Each steel wheel of a barbecue cart has six of these between hub and rim, and each cart has two such wheels, so the shop needs 2,400 a year. Cheap and quick matters.

- Hub: a tube of 38.1 mm outside diameter.
- Rim: a rolled hoop, 64 mm wide, with an inside radius of 247 mm.
- The six stand evenly round the hub, square to the axle, in the middle of the rim's width, and are welded at both ends.
- Worst load: 2,600 N on the wheel, which can stand with one of them straight under the hub.
- Painted, outdoors, on gravel.

At 2,400 a year the best spoke is one saw cut from stock bar, with no bend, thread or turned end.

I take 12.7 mm round rod in S355. With the whole 2,600 N on a single spoke it is under 2,600 / 127 = 20.5 MPa. Buckling is far off: even with pinned ends it would need about 35 kN. The spare strength is for knocks from the side, which I have not worked out and which need a test.

From the hub's surface to the rim is 247 - 19.05 = 227.95 mm. I cut to 227.8 mm. The rim curves in slightly toward the edges of the spoke's flat end, and the 0.15 mm lets the spoke drop in without filing. At the hub the round surface falls away about 1 mm at the spoke's edges, a gap that the weld fills.

The part in FreeCAD (millimetres):

```python
"""Spoke."""

import FreeCAD as App
import Part
from FreeCAD import Vector

BAR = 12.7
SPOKE_L = 227.8

result = Part.makeCylinder(BAR / 2, SPOKE_L, Vector(0, 0, 0), Vector(1, 0, 0))
Part.show(result)
```
